- Carries the glass code disc on the tail of a servo motor's shaft.
- Datum: the hub's front end, z = 0, rearward positive.
- Shaft: 1 in 10 taper, 6.6 across at z = 0, ending at z = 5.4, with an M3 thread in its end. The screw bears on a 9 mm washer.
- Disc: 36 across, bore 12, 1 thick, underside at z = 4.7. It is moved under a camera until it runs true within 0.003, then bonded.
- The washer must not touch the glass.
- Room: a fixed 14 mm hole surrounds the front end up to z = 0.6; an LED holder lies outside radius 11.2 up to z = 2.6.
- Up to 6000 rpm, about 95 °C, negligible load.
- 20,000 a year, one a motor.

Any play between hub and shaft would turn into angle error: 0.003 mm at the 14.5 mm track radius is already 0.7 arcminute. The bore is therefore a 1 in 10 taper that the screw draws tight.

The hub is turned from 6061-T6 bar. Taper, spigot and disc seat are cut in one chucking, so the glass sits square to the shaft. A casting would need the same cuts.

The disc lies on a flange 20 mm across and 2 mm thick, inside the LED holder's radius. The spigot is 11.7 mm in the disc's 12 mm bore, which leaves 0.15 mm a side for centring under the camera.

The hub is 6 mm long. It stands 0.6 mm past the shaft's end, so the screw clamps the hub and not the shaft. It also stands 0.3 mm above the glass, and the 9 mm washer is narrower than the disc's bore, so the two cannot touch.

The model, in FreeCAD:

```python
"""Disc hub."""

import FreeCAD as App
import Part
from FreeCAD import Vector

EDGE = 0.3
HUB_AT, HUB_SEAT_D, TAPER = 58.3, 6.6, 1 / 10  # the taper centres the encoder's hub without play
HUB_D, HUB_T, HUB_SPIGOT_D, HUB_LENGTH, HUB_SHOULDER = 20, 2, 11.7, 6, 4.7


def turned(points):
    """A section of (radius, z) corners, revolved about Z."""
    corners = [Vector(r, 0, z) for r, z in points]
    section = Part.Face(Part.makePolygon(corners + corners[:1]))
    return section.revolve(Vector(0, 0, 0), Vector(0, 0, 1), 360)


def taper_r(station):
    """Radius of the shaft's end and of the hub's bore; station: mm behind the motor's mounting face, with the hub's z = 0 at HUB_AT."""
    return (HUB_SEAT_D - TAPER * (station - HUB_AT)) / 2


spigot_r, under = HUB_SPIGOT_D / 2, HUB_SHOULDER - HUB_T
hub = turned([(taper_r(HUB_AT + EDGE) + EDGE, 0), (spigot_r, 0), (spigot_r, under), (HUB_D / 2, under), (HUB_D / 2, HUB_SHOULDER),
              (spigot_r, HUB_SHOULDER), (spigot_r, HUB_LENGTH - EDGE), (spigot_r - EDGE, HUB_LENGTH),
              (taper_r(HUB_AT + HUB_LENGTH), HUB_LENGTH), (taper_r(HUB_AT + EDGE), EDGE)])

result = hub
Part.show(result)
```
